- Joins the tops of a toy robot's four torso plates, and carries its neck and both arms.
- Datum: neck axis, and the flat face that the neck stands on.
- The plates (front, back, left, right) lean inward by 14° towards the top. Each has a 4.2 mm hole, whose centre on the plate's inner face is 8.0 mm from the axis and 5.3 mm below the datum face.
- Front and back take M4 x 6 screws from outside. Left and right each need an M4 stud that stands out square to the plate as a shoulder pivot; a thin nut on it, tightened from outside, clamps the plate to the lug and locks the stud. No tool reaches inside.
- The neck's foot is 8.8 mm across. An M4 screw passes up through its centre, with a 7 mm head below.
- Loads: 30 N down through the neck; each shoulder slips at about 0.04 N m.
- 50,000 a year.

Four leaning plates and a flat seat suggest a cross with its ends folded down. Each lug is bent by 76°, so it lies flat against its plate. The web measures 13.3 mm over the outer corners, and each hole is 5.5 mm down its lug.

Nobody can hold a nut inside, so the lugs are drawn into collars and tapped M4. In 0.8 mm DC01 with a 1.0 mm collar the thread is 1.8 mm long. Screws and shoulder studs go into the same thread, which keeps all four lugs alike.

The web stays flat to 5.6 mm from the axis, enough for the 8.8 mm neck foot. A 4.2 mm hole in the middle passes the neck screw. Between neighbouring lugs there is only about 0.6 mm before the bends start, so the inner corners get a 0.5 mm radius.

The 30 N push is under 8 N per lug. The piece is pierced, tapped and blanked in a progressive die, folded on a multi-slide, then tumbled and nickel plated.

The part in CadQuery (millimetres):

```python
"""Neck yoke, drawn upside down: the neck stands on the face at z = 0, about the z axis, and the lugs rise towards +z."""

import math
import cadquery as cq

PITCH = 10
HOLE = 4.2  # clearance for M4
STRIP_W = 10
T = 0.8  # sheet thickness
BEND_R = 0.6
COLLAR = 1
THREAD = 4
LEAN = 14
PLATE_L = 3 * PITCH
BASE_W, BASE_LUG = 34, 7.2
YOKE_LUG, YOKE_FILLET = 5.5, 0.5


def sin(angle):
    return math.sin(math.radians(angle))


def cos(angle):
    return math.cos(math.radians(angle))


def tan(angle):
    return math.tan(math.radians(angle))


TORSO_SLANT = BASE_LUG + PLATE_L + YOKE_LUG
YOKE_W = BASE_W - 2 * TORSO_SLANT * sin(LEAN)


def setback(bend):
    """From a bend's outer corner to where the sheet is flat again."""
    return (BEND_R + T) * tan(bend / 2)


def bend_start(corner, bend):
    return corner - setback(bend)


def lug_plane(corner, bend):
    """The outer face of a lug: x runs from the outer corner to the tip, z into the sheet."""
    return cq.Plane(origin=(corner, 0, 0), xDir=(cos(bend), 0, sin(bend)), normal=(-sin(bend), 0, cos(bend)))


def folded_lug(corner, bend, hole):
    """The bend and the round-ended lug, at the +x end of a web that lies on z = 0."""
    start, face = setback(bend), lug_plane(corner, bend)
    fold = (
        cq.Workplane("YZ", origin=(bend_start(corner, bend), 0, 0))
        .center(0, T / 2)
        .rect(STRIP_W, T)
        .revolve(bend, (0, BEND_R + T / 2), (-1, BEND_R + T / 2))
    )
    # A flat leg, square at start and round about its hole
    leg = (
        cq.Workplane(face)
        .moveTo(start, -STRIP_W / 2)
        .lineTo(hole, -STRIP_W / 2)
        .threePointArc((hole + STRIP_W / 2, 0), (hole, STRIP_W / 2))
        .lineTo(start, STRIP_W / 2)
        .close()
        .moveTo(hole, 0)
        .circle(HOLE / 2)
        .extrude(T)
    )
    # The tapped collar stands in the hole of the sheet, on its outer face
    collar = (
        cq.Workplane(face)
        .center(hole, 0)
        .circle((THREAD + T) / 2)
        .circle(THREAD / 2)
        .extrude(T + COLLAR)
    )
    return fold.union(leg).union(collar)


web_l = 2 * bend_start(YOKE_W / 2, 90 - LEAN)
yoke = (
    cq.Workplane("XY")
    .box(web_l, STRIP_W, T, centered=(True, True, False))
    .union(cq.Workplane("XY").box(STRIP_W, web_l, T, centered=(True, True, False)))
    .edges("|Z")
    .sort(lambda e: e.Center().Length)[:4]
    .fillet(YOKE_FILLET)
    .cut(cq.Workplane("XY").circle(HOLE / 2).extrude(T))
)

# The two lugs behind the side plates carry the shoulders
lug = folded_lug(YOKE_W / 2, 90 - LEAN, YOKE_LUG)
for i in range(4):
    yoke = yoke.union(lug.rotate((0, 0, 0), (0, 0, 1), 90 * i))

result = yoke
```
